Base of a 140 g camera quadcopter; carries all else, takes landings. Datum: ground midway between the rotors, nose −y, z up, mm.
- Motors at (±52, ±38), base z 8.5, M2 holes on a 9 circle, 0.56 N thrust, up to 95 °C; three 0.9 wires inward.
- Blade undersides: z 17.6 at radius 15, 19.3 at 31.
- Lit duct rings: bore radius 32.4, outside 38.45, seam z 23.8.
- Light strips under them, 2.7 high, 1 thick, glued inside the frame at radius 36.2; a 1.1 lead inward from each, past (±38.5, ±3.75).
- Guards hook under rims, radius 39.3, z 21.6; tongues 3×1 at (±50.5, 0).
- Cover screws 1.7: (±16.9, −56.5), (±38, 0), (±21, 60.5).
- Nose liner: 23.4 wide, back at y −50.3; 1.9 slots at (±13.6, −56.5), z 19.4.
- Boards: 1.4 screws at (±18.2, ±18), z 23.2 and (±10.4, −33.5), z 14.6; sensor lens 5 at (0, −34).
- Battery: 27.7 wide, 30.1 above z 20.1, z 8.5 to 21.1, y −11 to 57.5, from the tail; barbs at y 68.
- 200,000 a year.

Motor bases at 95 °C rule out plain ABS, so I mould the frame in PC-ABS, with walls of about 1 mm. Four troughs carry the duct rings, and a tub between them holds the battery.

Each motor sits on a 1.2 mm pad with three struts that climb outward below the blades. Two are 2.4 × 2.2 mm and widen to 4 mm at both ends. The third is a 5.4 mm channel for the wires; its ribs leave 2.5 mm for three wires of 0.9, so they are pinched.

A hollow foot under each pad meets the ground first. Four bumpers under the tub end 0.8 mm higher, so a hard level landing bends the struts only that far before the tub takes the load. The feet stand 41.2 mm further out than the bumpers, so at 5° of sideways tilt the low ones would have to give 4.4 mm first. There the struts take the blow alone, and samples must be dropped tilted too.

Three pairs of hooks reach about 1 mm over the battery's edges, 0.2 mm above it. Slots in the belly below them let the mould form them without slides. A 16 × 68 mm window lets air reach the battery.

The model, in FreeCAD:

```python
"""Lower frame."""

import math
import FreeCAD as App
import Part
from FreeCAD import Vector

DRAFT = 1
SLIM_DRAFT = 0.6  # ribs, bosses and bores
WALL = 1.0
PLAY = 0.1
ROTOR_X, ROTOR_Y = 52, 38
RING_R = 39.3
DECK_Z = 18.4
FLANGE_Z = 21.6
SEAM_Z = 23.8
FLOOR_Z = DECK_Z + WALL
STEP_R = 37.3  # outside of the trough that holds the light strip
FRAME_BORE_R = 33.85
CHEEK_X = 19.4
CHEEK_Y = -52
TAIL_X, TAIL_Y, WEB_REAR_Y = 16.7, 74, 66.5
OPENING_X, OPENING_Y, OPENING_R, LINER_WALL = 11.7, -50.3, 4.2, 1.3
CLEAR_D = 1.9
BOSS_D = 3.6
SMALL_PILOT_D = 1.1
NOSE_SCREWS = [(side * 16.9, -56.5) for side in (-1, 1)]
SHELL_SCREWS = [(side * x, y) for x, y in ((38, 0), (21, 60.5)) for side in (-1, 1)]
BELLY_Z, BELLY_X, BELLY_FRONT, BELLY_REAR, BELLY_RAKE = 7.5, 15.15, -50, 69.5, 7
BAY_X = BELLY_X - WALL
WAIST_X = 45
PAD_Z, PAD_T, PAD_R, FOOT_D, SPOT_FACE = 7.3, 1.2, 7.8, 4.4, 0.2
BUMPERS, BUMPER_GAP = [(side * 10.8, end * ROTOR_Y) for side in (-1, 1) for end in (-1, 1)], 0.8
STRUT_W, STRUT_H, CHANNEL_W, CHANNEL_H = 2.4, 2.2, 5.4, 2.8
STRUT_ROOT_W, STRUT_BLEND = 4, 5.5
CHANNEL_SLOTS, CHANNEL_SLOT_W = ((15, 17.5), (23.5, 27.5)), 1.3
STRUT_ANGLES, CHANNEL_ANGLE = (0, 120), 240  # on the rear left ring
STRUT_END_R, STRUT_END_Z = 33.5, 16.1
GRIP_RS = (13, 21, 29)
GRIP_GAP = 2.5
LIGHT_LEAD_D, LEAD_CLIP_AT = 1.1, (38.5, 3.75)  # two posts pinch each light lead beside the cover's screw boss
HOOK_YS, HOOK_L, HOOK_TIP_X, HOOK_POST_X = (-4.5, 25, 51), 2.5, 12.8, 16.2  # hold the battery down
HOOK_PLAY, HOOK_RAMP, HOOK_RISE = 0.2, 2.5, 0.7
VENT_YS, VENT_XS, VENT_W, VENT_L = (-24, -21, -18), (20, 23, 26), 1.4, 16  # in the belly, and in the waist beside the drives
BAY_WINDOW_W, BAY_WINDOW_L = 16, 68  # lets the outside air cool the pack under its cell
LINER_PIN_X, LINER_PIN_H = 13.6, 2.1  # pins that locate the nose liner by its ears
TONGUE_X = 50.5
TONGUE_L = 3
TONGUE_T = 1
MOTOR_Z = PAD_Z + PAD_T
MOTOR_D = 13.6
MOTOR_PCD = 9
MOTOR_SCREW_D = 2
PACK_Z = BELLY_Z + WALL
PACK_H = 12.6
PACK_FRONT = -11
PACK_TOP = PACK_Z + PACK_H
LATCH_Y = 68.1
LATCH_BARB = 0.95
LUG_X = 15.05
BOARD_Z = 23.2
BOARD_SCREWS = [(side * 18.2, end * 18) for side in (-1, 1) for end in (-1, 1)]
VIDEO_Z = 14.6
VIDEO_Y = -33.5
VIDEO_SCREWS = [(side * 10.4, VIDEO_Y) for side in (-1, 1)]
FLOW_Y, FLOW_W, FLOW_L, FLOW_LENS_D = -34, 12, 12, 5
X, Y, Z = Vector(1, 0, 0), Vector(0, 1, 0), Vector(0, 0, 1)


def lean(height, angle=DRAFT):
    return abs(height) * math.tan(math.radians(angle))


def profile(*steps):
    """A closed face in the XY plane. A step is a corner, or a list [control point, end] for a blend to that end."""
    edges, here = [], Vector(*steps[0])
    for step in (*steps[1:], steps[0]):
        points = [Vector(*p) for p in (step if isinstance(step, list) else [step])]
        if (points[-1] - here).Length > 1e-6:
            if len(points) > 1:
                curve = Part.BezierCurve()
                curve.setPoles([here, *points])
                edges.append(curve.toShape())
            else:
                edges.append(Part.makeLine(here, points[0]))
        here = points[-1]
    return Part.Face(Part.Wire(edges))


def both_sides(*steps):
    """A profile from its +x half and the mirror image of that."""
    ends = [step[-1] if isinstance(step, list) else step for step in steps]
    flip = lambda p: (-p[0], p[1])
    back = [[flip(step[0]), flip(end)] if isinstance(step, list) else flip(end) for step, end in zip(steps[:0:-1], ends[-2::-1])]
    return profile(*steps, flip(ends[-1]), *back)


def level(z, face):
    return face.translated(Vector(0, 0, z))


def spun(shape, angle):
    return shape.rotated(Vector(), Z, angle)


def prism(face, z0, z1):
    return level(z0, face).extrude(Vector(0, 0, z1 - z0))


def turned(*steps):
    """The profile (radius, z) revolved about z."""
    return profile(*steps).rotated(Vector(), X, 90).revolve(Vector(), Z, 360)


def pin(d, tip, root, at=(0, 0), angle=SLIM_DRAFT):
    """A round boss or core pin along z, d across at its tip and drafted wider toward its root."""
    return Part.makeCone(d / 2, d / 2 + lean(root - tip, angle), abs(root - tip), Vector(*at, tip), Vector(0, 0, 1 if root > tip else -1))


def joined(arcs):
    """A face bounded by these arcs and the lines between them."""
    edges = []
    for arc, following in zip(arcs, arcs[1:] + arcs[:1]):
        edges += [arc, Part.makeLine(arc.valueAt(arc.LastParameter), following.valueAt(following.FirstParameter))]
    return Part.Face(Part.Wire(edges))


def rounded(w, l, r=0, at=(0, 0)):
    x, y = w / 2 - r, l / 2 - r
    corners = [(at[0] + x, at[1] + y), (at[0] - x, at[1] + y), (at[0] - x, at[1] - y), (at[0] + x, at[1] - y)]
    if not r:
        return profile(*corners)
    return joined([Part.makeCircle(r, Vector(*corner), Z, 90 * i, 90 * i + 90) for i, corner in enumerate(corners)])


def slot(w, l):
    """A slot along y with round ends."""
    y = (l - w) / 2
    return joined([Part.makeCircle(w / 2, Vector(0, y, 0), Z, 0, 180), Part.makeCircle(w / 2, Vector(0, -y, 0), Z, 180, 360)])


def lofted(faces):
    return Part.makeLoft([face.OuterWire for face in faces], True, True)


def rib(w, l, tip, root, at=(0, 0), r=0, angle=SLIM_DRAFT):
    """A block along z, w x l at its tip and drafted wider toward its root."""
    grow = lean(root - tip, angle)
    return lofted([level(tip, rounded(w, l, r, at)), level(root, rounded(w + 2 * grow, l + 2 * grow, r and r + grow, at))])


def block(x0, x1, y0, y1, z0, z1):
    return Part.makeBox(abs(x1 - x0), abs(y1 - y0), abs(z1 - z0), Vector(min(x0, x1), min(y0, y1), min(z0, z1)))


def across(shape):
    """Lays a shape that was drawn along z along x instead."""
    return shape.rotated(Vector(), Vector(1, 1, 1), 120)


def mirrored(shape, normal):
    """The mirror image in the plane through the origin; the compound keeps the shape's own placement out of mirror()."""
    return Part.Compound([shape]).mirror(Vector(), normal)


def pair(shape):
    return [shape, mirrored(shape, X)]


def four(shape):
    return pair(shape) + pair(mirrored(shape, Y))


def trough(inset):
    """A ring of the frame, filled: inset 0 is its outside, WALL its inside."""
    floor, flange, top = DECK_Z + inset, FLANGE_Z + inset, SEAM_Z + 2 * inset
    ring = turned((0, floor), (STEP_R - 0.6 - 0.6 * inset, floor), [(STEP_R - 0.1 - inset, floor), (STEP_R - 0.1 - inset, floor + 0.6 - 0.3 * inset)],
                  (STEP_R - inset, flange - 0.3), [(STEP_R - inset, flange), (STEP_R + 0.3 - inset, flange)], (RING_R - 0.05 - inset, flange), (RING_R - inset, top), (0, top))
    return spun(ring, 180)


def belly(inset):
    low, high = BELLY_Z + inset, FLOOR_Z - 0.3 + inset
    outline = lambda x, front: both_sides((x - 4, front), [(x, front), (x, front + 4)], (x, BELLY_REAR + 4))
    tub = lofted([level(low, outline(BELLY_X - inset, BELLY_FRONT + BELLY_RAKE + 0.6 * inset)),
                  level(high, outline(BELLY_X - inset + lean(high - low), BELLY_FRONT + 0.6 * inset))])
    edges = [e for e in tub.Edges if e.CenterOfMass.z < low + 0.01 and e.CenterOfMass.y < BELLY_REAR]
    return tub.makeFillet(1.6 - inset, edges)


def deck(inset):
    """The rooms under the cover, beside the tub: at the waist, and in the gussets between the tail and the rear rings."""
    waist = lambda less: both_sides((21, CHEEK_Y + less - 2 * inset), (WAIST_X - less, -20), (WAIST_X - less, 20), (32, 60), (25.6 - less / 2, WEB_REAR_Y + 0.8 - less),
                                    [(21.5, WEB_REAR_Y - 0.5 - less), (TAIL_X - 1, WEB_REAR_Y + 0.9 - less)])
    low, high = DECK_Z + inset, SEAM_Z + 2 * inset
    return lofted([level(low, waist(inset + lean(high - low))), level(high, waist(inset))])


def strut_z(r):
    """Underside of a strut at this radius."""
    return PAD_Z + (STRUT_END_Z - PAD_Z) * (r - PAD_R + 1) / (STRUT_END_R - PAD_R + 1)


def strut_section(r, width, low, high, flare=-0.1):
    return across(level(r, both_sides((width / 2, strut_z(r) + low), (width / 2 + flare, strut_z(r) + high))))


def strut(width, low, high, r0, r1, angle, flare=-0.1):
    """A bar from the motor pad up to the ring, between two heights above the struts' underside."""
    return spun(lofted([strut_section(r, width, low, high, flare) for r in (r0, r1)]), angle)


def blended_strut(angle):
    """A thin strut, which widens into the pad and into the ring."""
    blend = [(share * STRUT_BLEND, STRUT_W + (STRUT_ROOT_W - STRUT_W) * (1 - share) ** 2) for share in (0, 0.4, 1)]
    rows = [(PAD_R - 1 + far, width) for far, width in blend] + [(FRAME_BORE_R - far, width) for far, width in blend[::-1]]
    return spun(lofted([strut_section(r, width, 0, STRUT_H) for r, width in rows]), angle)


def foot(tip, root):
    return turned((0, tip), (FOOT_D / 2 - 1.1, tip), [(FOOT_D / 2 - 0.5, tip), (FOOT_D / 2 - 0.45, tip + 0.6)], (FOOT_D / 2, root), (0, root))


def foot_core(tip, root):
    return pin(1.6, tip + 1.6, root + 2.2, angle=3)


def channel_room():
    room = strut(CHANNEL_W - 2.2, WALL + 0.05, 5, PAD_R - 0.8, STEP_R + 0.6, CHANNEL_ANGLE, flare=0.15)
    return room.cut([spun(block(r, r + WALL, side * GRIP_GAP / 2, side * CHANNEL_W, 0, SEAM_Z), CHANNEL_ANGLE) for r in GRIP_RS for side in (-1, 1)])


def motor_mount():
    """Pad, foot and three struts of the rear left rotor, about its axis."""
    struts = [blended_strut(angle) for angle in STRUT_ANGLES]
    struts += [strut(STRUT_ROOT_W, 0, 3, FRAME_BORE_R, STEP_R - 0.8, angle, flare=0.05) for angle in STRUT_ANGLES]
    struts.append(strut(CHANNEL_W, 0, CHANNEL_H, PAD_R - 1, FRAME_BORE_R - PLAY, CHANNEL_ANGLE))
    struts.append(strut(CHANNEL_W, 0, CHANNEL_H, FRAME_BORE_R - PLAY, STEP_R + 1.6, CHANNEL_ANGLE, flare=0.05))
    mount = struts[0].fuse(struts[1:])
    mount = mount.common(block(-60, 60, -60, 60, 0, FLOOR_Z - 0.2))
    mount = mount.cut([spun(block(*ends, -CHANNEL_SLOT_W / 2, CHANNEL_SLOT_W / 2, 0, SEAM_Z), CHANNEL_ANGLE) for ends in CHANNEL_SLOTS])
    mount = mount.cut(spun(Part.makeCylinder(MOTOR_D / 2 + 0.3, 5, Vector(0, 0, MOTOR_Z)), 60))
    mount = mount.fuse(Part.makeCylinder(PAD_R, PAD_T, Vector(0, 0, PAD_Z)))
    mount = mount.fuse(foot(0, PAD_Z))
    mount = mount.cut(foot_core(0, PAD_Z))
    for angle in (CHANNEL_ANGLE + 90, CHANNEL_ANGLE + 270):
        hole = Part.makeCylinder(MOTOR_SCREW_D / 2 + PLAY, 3 * PAD_T, Vector(MOTOR_PCD / 2, 0, PAD_Z - 1.5 * PAD_T))
        spot = Part.makeCylinder(MOTOR_SCREW_D + PLAY, 2 * SPOT_FACE, Vector(MOTOR_PCD / 2, 0, PAD_Z - SPOT_FACE))
        mount = mount.cut(spun(hole, angle)).cut(spun(spot, angle))
    return mount


def hook_side(y, above, low, more=0):
    """A hook from the side, up to this height above its underside: level, then a ramp that rises toward the tail."""
    front, knee, z = y - HOOK_L / 2 - more, y + HOOK_L / 2, PACK_TOP + HOOK_PLAY + above
    rear, rise = knee + HOOK_RAMP + more, HOOK_RISE * (1 + more / HOOK_RAMP)
    return profile((front, low), (rear, low), (rear, z + rise), (knee, z), (front, z))


def hook_windows():
    """Slots in the belly through which the mould forms the battery hooks; they vent the bay too."""
    window = lambda y: rib(HOOK_POST_X - HOOK_TIP_X + 0.2, HOOK_L + HOOK_RAMP + 0.2, SEAM_Z, BELLY_Z - 2, ((HOOK_POST_X + HOOK_TIP_X) / 2 - 0.1, y + HOOK_RAMP / 2))
    return [half for y in HOOK_YS for half in pair(window(y).common(across(prism(hook_side(y, 0, 0, 1), 0, WAIST_X))))]


def bay_mouth():
    """It is wider at the top, for the pack's lugs."""
    return [rib(2 * BAY_X + 0.3, 20, FLOOR_Z - 2, SEAM_Z + 2, (0, BELLY_REAR)), rib(2 * LUG_X + 0.8, 20, FLOOR_Z + 0.2, SEAM_Z + 2, (0, BELLY_REAR - 0.2))]


def latch_grooves():
    return pair(rib(2, 4.6, PACK_Z + 0.6, SEAM_Z + 1, (BAY_X + LATCH_BARB - 1, LATCH_Y - 2.25)))


rear_left = Vector(ROTOR_X, ROTOR_Y, 0)
rings = four(trough(0).translated(rear_left))
frame = rings[0].fuse(rings[1:])
frame = frame.fuse(deck(0))
frame = frame.fuse(belly(0))
frame = frame.fuse(pair(rib(2.4, 9, BELLY_Z + 0.3, SEAM_Z, (BELLY_X - 0.1, BELLY_REAR - 3.5), 0.5, DRAFT)))  # latch housings
frame = frame.cut(four(trough(WALL).translated(rear_left)))
frame = frame.cut(deck(WALL))
frame = frame.cut(rib(2 * (CHEEK_X + PLAY), 40, FLOOR_Z, 30, (0, CHEEK_Y - 19)))
# Floors of the cheeks, round the camera's opening
cheeks = prism(both_sides((18.4, CHEEK_Y + 3), (18.4, -61), (17.3, -66), (14.8, -72)), DECK_Z, FLOOR_Z)
opening = prism(rounded(2 * (OPENING_X - 1.1), 40, OPENING_R - 1, (0, OPENING_Y - LINER_WALL - 20)), DECK_Z - 1, FLOOR_Z + 1)
frame = frame.fuse(cheeks.cut(opening))
frame = frame.fuse(four(motor_mount().translated(rear_left)))
bore = spun(Part.makeCylinder(FRAME_BORE_R, 10, Vector(0, 0, DECK_Z - PLAY)), CHANNEL_ANGLE)
frame = frame.cut(four(bore.translated(rear_left)))
frame = frame.cut(four(channel_room().translated(rear_left)))
# Battery bay with its hooks, latch grooves and buttressed stops
frame = frame.cut(belly(WALL))
frame = frame.cut([*bay_mouth(), *latch_grooves()])
frame = frame.cut(across(prism(profile((BELLY_REAR, SEAM_Z), (BELLY_REAR - lean(SEAM_Z), 0), (80, 0), (80, SEAM_Z)), -20, 20)))
hook_front = profile((HOOK_POST_X + 1.1, FLOOR_Z - 1), (HOOK_POST_X + 1.04, SEAM_Z), (HOOK_TIP_X, SEAM_Z), (HOOK_TIP_X, FLOOR_Z - 1))
hook_bar = prism(hook_front, -TAIL_Y, TAIL_Y).rotated(Vector(), X, 90)
for y in HOOK_YS:
    frame = frame.fuse(pair(across(prism(hook_side(y, WALL, FLOOR_Z - 0.2), 0, WAIST_X)).common(hook_bar)))
frame = frame.cut(hook_windows())
frame = frame.fuse(pair(rib(3.6, 1, PACK_Z + 5, PACK_Z - 0.2, (BAY_X - 1.3, PACK_FRONT - 0.6))))
frame = frame.fuse(pair(rib(WALL, 6, PACK_Z + 4.8, PACK_Z - 0.2, (BAY_X - 2.4, PACK_FRONT - 3.6))))
# Bosses for the flight board and the video module, seat of the flow sensor, vents
frame = frame.fuse([pin(BOSS_D, BOARD_Z, FLOOR_Z - 0.2, at) for at in BOARD_SCREWS])
frame = frame.fuse([pin(BOSS_D, VIDEO_Z, PACK_Z - 0.2, at) for at in VIDEO_SCREWS])
frame = frame.cut([pin(SMALL_PILOT_D, FLOOR_Z - 0.05, BOARD_Z + 1, at) for at in BOARD_SCREWS])
frame = frame.cut([pin(SMALL_PILOT_D, PACK_Z + 1, VIDEO_Z + 1, at) for at in VIDEO_SCREWS])
frame = frame.fuse(pair(rib(WALL, FLOW_L - 4, PACK_Z + 3, PACK_Z - 0.2, (FLOW_W / 2 + 0.65, FLOW_Y))))
frame = frame.cut(Part.makeCylinder(FLOW_LENS_D / 2 + PLAY, 3 * WALL, Vector(0, FLOW_Y, BELLY_Z - 1.5 * WALL)))
vent = slot(VENT_W, VENT_L)
belly_vents = [spun(vent, 90).translated(Vector(0, y, 0)) for y in VENT_YS]
belly_vents.append(rounded(BAY_WINDOW_W, BAY_WINDOW_L, 4, (0, PACK_FRONT + 5 + BAY_WINDOW_L / 2)))
frame = frame.cut([prism(face, BELLY_Z, BELLY_Z + WALL) for face in belly_vents])
waist_vents = [vent.translated(Vector(side * x, 0, 0)) for side in (-1, 1) for x in VENT_XS]
frame = frame.cut([prism(face, DECK_Z, DECK_Z + WALL) for face in waist_vents])
# Bumpers, pins for the nose liner, clips for the light leads, slots for the guards' tongues
frame = frame.fuse([foot(BUMPER_GAP, BELLY_Z).translated(Vector(*at)) for at in BUMPERS])
frame = frame.cut([foot_core(BUMPER_GAP, BELLY_Z).translated(Vector(*at)) for at in BUMPERS])
pin_r, pin_top = (CLEAR_D - PLAY) / 2, FLOOR_Z + LINER_PIN_H
liner_pin = turned((0, FLOOR_Z), (pin_r, FLOOR_Z), (pin_r, pin_top - 0.8), (pin_r - 0.4, pin_top), (0, pin_top))
frame = frame.fuse(pair(liner_pin.translated(Vector(LINER_PIN_X, NOSE_SCREWS[0][1], 0))))
for side in (-1, 1):
    frame = frame.fuse(four(rib(2, 0.9, FLOOR_Z + 2.6, FLOOR_Z - 0.2, (LEAD_CLIP_AT[0], LEAD_CLIP_AT[1] + side * (LIGHT_LEAD_D + 0.9) / 2))))
frame = frame.cut(pair(prism(rounded(TONGUE_L + 2 * PLAY, TONGUE_T + 2 * PLAY, 0, (TONGUE_X, 0)), DECK_Z, SEAM_Z)))
frame = frame.cut([Part.makeCylinder(CLEAR_D / 2, WALL, Vector(x, y, DECK_Z)) for x, y in NOSE_SCREWS + SHELL_SCREWS])

result = frame.removeSplitter()
Part.show(result)
```
